The roller brush of a cleaning robot turns inside a hood. This plate closes the hood's left end and carries the roller's bearing there. Cleaners take it off without tools to change the roller.

Origin on the roller's axis, x rearward, z up; the floor is at z −32.

- Hood end: M4 threads at x ±37, z 21.5; 4 mm slotted spring pins at x ±38.5, z −9, standing out 6 mm; their free ends spring open to as much as 4.6 mm. The hood's top is at z 42.5.
- Bearing: 22 mm outside, held in a block on the outer face and standing 3 mm into the plate. The plate must centre it.
- The block's two M4 screws come in at x ±17, z −18.
- A 140 mm tyre turns close behind, its centre at x 113, z 38.
- The robot runs forward onto sills up to 10 mm high; one plate may take 250 N.
- Wet, gritty floors; 2,000 a year.

All the holes lie in one plane, so a flat plate does the job: 4 mm stainless steel 304, laser-cut, powder coated and without a bend.

The two lower holes slide over the pins and carry the weight while the cleaner turns two thumb screws through the upper holes. The pins' free ends measure up to 4.6 mm, so holes of 4.2 mm, which would suit a solid 4 mm pin, would be 0.4 mm too small to go on. Both holes are 4.8 mm, measured after coating, which leaves at least 0.2 mm of play. The ramp lies beside the front pin, which takes nearly all of a sill's push. Under 250 N it presses on the plate with 250 / (4 × 4) = 16 MPa, which is little for this steel.

The middle hole is reamed to 22 mm. The bearing's 3 mm of projection centres roller and block together, and the block's screws go into threads in the plate.

The lower edge runs 4 mm above the floor. In front it rises at 30° to 20 mm above the floor, so a 10 mm sill meets a ramp and lifts the head. At the rear the plate ends at x 43.5 and slopes away above z 26, to pass the tyre.

The model, in OpenSCAD:

```openscad
// Brush idle plate.

$fn = 96;

END_T = 4;
M4_CLEAR = 4.5;
HOOD_HALF = 166;
HOOD_IN = 35;
HOOD_TOP = 42.5;
HOOD_SHOULDER = 20;
BLOCK_Z0 = -28;
BLOCK_SCREWS = [[-17, -18], [17, -18]];
BEARING_D = 22;
// the end plates ride up on sills
RAMP_FOOT = -30;
RAMP_H = 16;
RAMP_SLOPE = 30;
IDLE_PIN_HOLE = 4.8;  // after coating; the spring pins' free ends measure up to 4.6

// Points of the arc that rounds the corner p between its neighbours a and b.
function corner_arc(a, p, b, r) =
    let (
        u = (a - p) / norm(a - p),
        v = (b - p) / norm(b - p),
        half = acos(u * v) / 2,
        centre = p + (u + v) / norm(u + v) * r / sin(half),
        s = p + u * r / tan(half) - centre,
        turn = sign(cross(v, u)) * (180 - 2 * half),
        n = ceil(abs(turn) / 360 * $fn)
    )
    [for (i = [0 : n])
        let (t = turn * i / n)
        centre + [s[0] * cos(t) - s[1] * sin(t), s[0] * sin(t) + s[1] * cos(t)]];

// An outline from corners [u, v, radius].
module rounded_outline(corners) {
    n = len(corners);
    xy = [for (c = corners) [c[0], c[1]]];
    polygon([for (i = [0 : n - 1])
        each corner_arc(xy[(i + n - 1) % n], xy[i], xy[(i + 1) % n], corners[i][2])]);
}

module holes(points, d) {
    for (p = points) translate(p) circle(d = d);
}

// Screw ports of a hood, [x, z]: the two upper ones, then the two lower ones.
upper = [HOOD_IN + 2, HOOD_SHOULDER + 1.5];
lower = [HOOD_IN + 3.5, -9];
upper_ports = [[-upper[0], upper[1]], upper];
lower_ports = [[-lower[0], lower[1]], lower];

rear = [[HOOD_IN + 8.5, BLOCK_Z0, 3], [HOOD_IN + 8.5, -4, 10], [HOOD_IN + 7, 26, 3]];
top = [[22, HOOD_TOP, 3], [-22, HOOD_TOP, 3]];
front = [[-44, 26, 3], [-44, 0, 6]];
ramp = [[RAMP_FOOT - RAMP_H / tan(RAMP_SLOPE), BLOCK_Z0 + RAMP_H, 2], [RAMP_FOOT, BLOCK_Z0, 10]];

module plate() {
    translate([0, -HOOD_HALF, 0])
        rotate([90, 0, 0])
            linear_extrude(END_T)
                difference() {
                    rounded_outline(concat(rear, top, front, ramp));
                    holes(upper_ports, M4_CLEAR);
                    holes(lower_ports, IDLE_PIN_HOLE);
                    holes(BLOCK_SCREWS, 4);
                    holes([[0, 0]], BEARING_D);  // H7: the first bearing centres the block on the plate
                }
}

plate();
```
